Rain and fingers must be kept off a potted motor controller that sits on top of a lift rotor's housing, in the rotor's downwash. From the motor's axis on the housing's flat top, y toward the controller, in mm: the housing is 56 wide with 4 mm corner radii and ends at y 178; the controller is 41 wide, 15 high and lies from y 75 to 165; three 5 mm motor wires leave its front at x -8, 0 and 8, about 11 up, toward a motor whose fixed body reaches y 49. Screws of 2.9 mm come up through the housing at x ±23, y 56.5 and 172.5, the propeller leaves 35 of height, and air must still pass the controller. An aircraft has four, so 240 are made a year.

The cover follows the housing's outline, 56 mm wide from y 51 to 178, so the two read as one body in the wash. Louvres, a step and screw bosses in one thin shell suit powder-printed PA12, painted black.

Over the controller it is 18 mm high, and the 1.6 mm wall leaves 1.4 mm above the unit. Toward the motor it rises to 28 mm, which gives the stiff wires room to bend. They leave through a notch 23 mm wide and 21 mm high. The sides lean in above 12 mm, to 44 mm across the highest part.

Four louvres of 20 × 5 mm in each side let air through past the controller, which has about 6 mm free on each side. The screws enter four bosses 11 mm high from below, so the top has no holes to let rain in. Some spray can still blow in through the louvres and the notch; the controller bears that, since it is potted.

The model, in CadQuery:

```python
"""Controller cover. Flush with the housing, on which it stands at z = 0; it is raised toward the motor, over the phase wires."""

import cadquery as cq

TAPPING = 2.9
HOUSING_W = 56
HOUSING_R = 4
HOUSING_TO = 178
COVER_FROM, COVER_H, COVER_STEP_H, COVER_STEP_L, COVER_RAMP, COVER_TOP_W, COVER_SKIRT, COVER_WALL = 51, 18, 28, 44, 14, 44, 12, 1.6
COVER_LOUVRE, COVER_LOUVRES, COVER_LOUVRE_PITCH, COVER_LOUVRE_Z = (20, 5), 4, 24, 6.5
COVER_SCREW_X = 23
COVER_SCREW_IN = 5.5
COVER_BOSS = (8, 11)
PHASE_NOTCH = (23, 21)

COVER_SCREWS = [(s * COVER_SCREW_X, y) for y in (COVER_FROM + COVER_SCREW_IN, HOUSING_TO - COVER_SCREW_IN) for s in (1, -1)]


def housing_plan(start, end, height, inset=0):
    return (
        cq.Workplane("XY", origin=(0, (start + end) / 2, -inset))
        .rect(HOUSING_W - 2 * inset, end - start - 2 * inset)
        .extrude(height)
        .edges("|Z")
        .fillet(HOUSING_R - inset)
    )


def hood(wall):
    front, back, step, half = COVER_FROM - 1, HOUSING_TO + 1, COVER_FROM + COVER_STEP_L - wall / 3, HOUSING_W / 2 + 1
    high, low, lean = COVER_STEP_H - wall, COVER_H - wall, (HOUSING_W - COVER_TOP_W) / 2 / (COVER_STEP_H - COVER_SKIRT)
    side = (
        cq.Workplane("YZ", origin=(-HOUSING_W, 0, 0))
        .polyline([
            (front, -wall),
            (back, -wall),
            (back, low - 5 - wall / 2),
            (back - 5 - wall / 2, low),
            (step + COVER_RAMP, low),
            (step, high),
            (front + 5 + wall / 2, high),
            (front, high - 5 - wall / 2),
        ])
        .close()
        .extrude(2 * HOUSING_W)
        .edges(cq.selectors.BoxSelector((-1, front + 1, low - 1), (1, back - 1, high + 1)))
        .fillet(6)
    )
    right = [(half - wall, -wall), (half - wall, COVER_SKIRT - 1 / lean), (COVER_TOP_W / 2 - wall - lean, COVER_STEP_H + 1)]
    section = (
        cq.Workplane("XZ")
        .polyline(right + [(-x, z) for x, z in reversed(right)])
        .close()
        .extrude(-2 * HOUSING_TO)
    )
    return housing_plan(COVER_FROM, HOUSING_TO, 2 * COVER_STEP_H, wall).intersect(side).intersect(section)


bosses = (
    cq.Workplane("XY")
    .pushPoints(COVER_SCREWS)
    .rect(COVER_BOSS[0], 2 * COVER_SCREW_IN - COVER_WALL)
    .extrude(COVER_BOSS[1])
    .edges("|Z")
    .fillet(HOUSING_R - COVER_WALL)
)
pilots = cq.Workplane("XY").pushPoints(COVER_SCREWS).circle(0.4 * TAPPING).extrude(COVER_BOSS[1] - 2)
notch = cq.Workplane("XY", origin=(0, COVER_FROM, 0)).rect(PHASE_NOTCH[0], 4 * COVER_WALL).extrude(PHASE_NOTCH[1])
# louvres in both sides let the rotor's wash past the controller
louvres = (
    cq.Workplane("YZ", origin=(-HOUSING_W, (COVER_FROM + HOUSING_TO) / 2, COVER_LOUVRE_Z))
    .rarray(COVER_LOUVRE_PITCH, 1, COVER_LOUVRES, 1)
    .slot2D(*COVER_LOUVRE)
    .extrude(2 * HOUSING_W)
)

result = hood(0).cut(hood(COVER_WALL)).union(bosses).cut(pilots).cut(notch).cut(louvres)
```
